An air spring under a floating table top would go on bouncing unless something slowed the air. We need the restrictor between its small chamber and its tank.

- The spring carries 22.5 kg and bounces at 1.5 Hz. Damping should be about a sixth of critical, so 70 N·s/m.
- The piston that moves the air has an effective area of 1,735 mm².
- Damping must stay proportional to speed, even for floor movements of a few micrometres.
- It fits an M6 threaded hole in the chamber's 6 mm steel floor and is put in from above, at the bottom of a cup 23 mm deep.
- Above the floor there is room for 12 mm across and 5 mm high, where the piston comes down. Below it, 26 mm is free.
- All air must go through the restrictor, none around it.
- Clean, dry air or nitrogen, up to 6.9 bar, 10 to 40 °C.
- 600 pieces a year.

Damping in proportion to speed needs laminar flow, so the restrictor is a fine long bore and not a hole in a thin plate. With air at 1.8 x 10⁻⁵ Pa·s, a bore of 0.6 mm and 4 mm long gives 128 μLA² / (πd⁴) = 68 N·s/m. The diameter counts to the fourth power: 0.5 mm would give twice as much.

The part is 11 mm long. Left at 0.6 mm all the way from the slot, the bore would be 10 mm long and damp at 170 N·s/m. So a 2.5 mm drill opens it from below and leaves the 4 mm that is wanted, which is also easier to drill.

It is turned from brass C360, which cuts cleanly at this size and doesn't rust. The 10 mm head is 3 mm high and stays 2 mm under the piston. A 4.6 mm neck clears the end of the thread, so the head seats flat, and sealant closes the thread. A milled slot takes a screwdriver down in the cup.

The part in OpenSCAD (millimetres):

```openscad
// Jet.

$fn = 96;

BREAK = 0.5;
JET = 6;
JET_L = 8;
JET_HEAD_D = 10;
JET_HEAD_H = 3;
JET_BORE = 2.5;
JET_BORE_L = 5.4;
JET_NECK = 4.6;
JET_NECK_L = 1.5;
JET_SLOT_W = 1.5;
JET_SLOT_H = 1;
ORIFICE = 0.6;
POINT = tan(31);  // a drill's point is this much of its radius long
eps = 0.01;

// A blind hole with its point, up from the origin.
module drilled(d, depth) {
    rotate_extrude()
        polygon([
            [0, -eps],
            [d / 2, -eps],
            [d / 2, depth],
            [0, depth + d / 2 * POINT]
        ]);
}

// The turned outside: head, neck and chamfered body.
module blank() {
    rotate_extrude()
        polygon([
            [0, -JET_L],
            [JET / 2 - BREAK, -JET_L],
            [JET / 2, -JET_L + BREAK],
            [JET / 2, -JET_NECK_L],
            [JET_NECK / 2, -JET_NECK_L],
            [JET_NECK / 2, 0],
            [JET_HEAD_D / 2, 0],
            [JET_HEAD_D / 2, JET_HEAD_H],
            [0, JET_HEAD_H]
        ]);
}

module jet() {
    difference() {
        blank();
        translate([0, 0, -JET_L])
            drilled(JET_BORE, JET_BORE_L);
        translate([0, 0, -JET_L - eps])
            cylinder(d = ORIFICE, h = JET_L + JET_HEAD_H + 2 * eps);
        // screwdriver slot
        translate([-JET_HEAD_D / 2 - eps, -JET_SLOT_W / 2, JET_HEAD_H - JET_SLOT_H])
            cube([JET_HEAD_D + 2 * eps, JET_SLOT_W, JET_SLOT_H + eps]);
    }
}

jet();
```
